One flank of a robot's chest, leaning outward by 29.9 degrees from the waist to the shoulder. It also carries the upper end of an arm. 4 a year.

Positions on the outer face are (up the slope from the waist corner, back from the front panel's outer face), in mm.

- The front panel is 3 mm thick and covers this part's front edge.
- The removable back panel's inner face is at a depth of 192.
- The flat shoulder panel's underside meets the line of the outer face 298.8 up the slope.
- The skirt's side panel meets this part at the waist corner, and each stops 0.1 short of it.
- The arm's box is held by two M4 screws from inside, at (205, 52) and (205, 148).
- The arm's lead comes through at (227, 100), with a plug 8 × 8 mm in section.
- Someone may pull down on the arm with 60 N, 72 mm outside the screws.

It is a plain rectangle of 3 mm plywood, 297 × 188.7 mm, laser-cut. The outside is painted; the inner face and glued edges stay bare.

The upper end is cut square, so on a leaning panel its inner corner stands highest. I shorten it by 3 × tan 29.9° = 1.7 mm to bring that corner just under the shoulder panel. The rear edge stops 0.3 mm short of the back panel, which then closes without rubbing.

The two screw holes are 4.5 mm. If the box alone held the arm, the pull would make 60 × 72 mm = 4.3 N m, which the panel takes through the screws and the box's rim. The lead's hole is 14 mm, because the plug measures 11.3 mm across its corners and has to pass when the arm is fitted.

The part in OpenSCAD (millimetres):

```openscad
// Chest side.

$fn = 96;

SIDES = [-1, 1]; // toward the front and toward the back
SKIN = 3;
M4_CLEAR = 4.5;
NECK_Z = 969;
WAIST = [98, 707];
TIP = [247, NECK_Z - SKIN];
CHEST_DEEP = 195;
CHEST_LEAN = atan2(TIP[0] - WAIST[0], TIP[1] - WAIST[1]);
SEAM = 0.1;
ARM_Y = 100;
WEDGE_SCREWS = 96;
SCREW_Z = 885;
LEAD_Z = 904;
LEAD_HOLE = 14;

// How far along the flank the height z lies.
function up_to(z) = norm(TIP - WAIST) * (z - WAIST[1]) / (TIP[1] - WAIST[1]);

start = SEAM;
end = norm(TIP - WAIST) - SKIN * tan(CHEST_LEAN);
deep = CHEST_DEEP - SKIN; // depth to the inside of the torso's back

linear_extrude(SKIN)
    difference() {
        translate([start, SKIN])
            square([end - start, deep - 0.3 - SKIN]);
        for (s = SIDES) // under the arm's box
            translate([up_to(SCREW_Z), ARM_Y + s * WEDGE_SCREWS / 2])
                circle(d = M4_CLEAR);
        translate([up_to(LEAD_Z), ARM_Y])
            circle(d = LEAD_HOLE);
    }
```
